Cooling water enters and leaves a ring channel at the back of an ion source through two of these tubes, 80 a year, each carrying 2 l/min at 4 bar in ordinary air. Each stands in a 6.7 mm hole in the channel's 2 mm thick 304L lid and takes a hose fitting for 6.35 mm tube, whose ferrules stay on the tube. From the lid's outer face, screw heads nearby reach 26.5, live RF terminals 67 and the live water tubes that run on out of these terminals 106, the nearest 34 away between centres, and beyond 180 the source would no longer fit into its chamber.

The fitting asks for a plain 6.35 end and the lid for something that can be welded, so this is a straight piece of 304L tube, sawn to 108 mm and tumbled to take off the burrs. It needs no other shaping.

Two of the 108 mm lie in the lid, so the inner end is flush and does not reach into the channel. The other 106 bring the tube's end 39 mm past the ends of the live terminals, but level with the ends of the live water tubes. Between bare tubes the gap there is only 34.1 - 6.35 = 27.7 mm, and fittings narrow it, so the RF must be off and locked off before anyone works on a fitting or saws a tube. There is enough length to saw off a worn end with its ferrules and fit new ones.

The wall is 0.9, which leaves a bore of 4.55. At 2 l/min the water runs at 33,300 / 16.3 = 2,050 mm/s, or about 2 m/s. At 4 bar the hoop stress is only 0.4 × 4.55 / (2 × 0.9) = 1 MPa, so pressure does not set the wall.

The part in OpenSCAD (millimetres):

```openscad
// Water tube. It stands on its hose end at z = 0; the lid's outer face is at z = 106.
// FLANGE_Z, BASE_Z and TUBE_END_Z are places along the ion source's axis, counted from the rear edge of its shroud, minus to the rear.
// BASE_Z is the lid's outer face.

$fn = 96;

FLANGE_Z = -60;  // sealing face of the flange that holds the source on its chamber
FLANGE_REGISTER = 4;
LID_T = 2;
TUBE_D = 6.35;
TUBE_T = 0.9;
TUBE_END_Z = -170;
BASE_Z = FLANGE_Z - FLANGE_REGISTER;
WATER_TUBE_L = BASE_Z + LID_T - TUBE_END_Z;
outside = TUBE_D;
bore = TUBE_D - 2 * TUBE_T;
height = WATER_TUBE_L;

linear_extrude(height = height)
    difference() {
        circle(d = outside);
        circle(d = bore);
    }
```
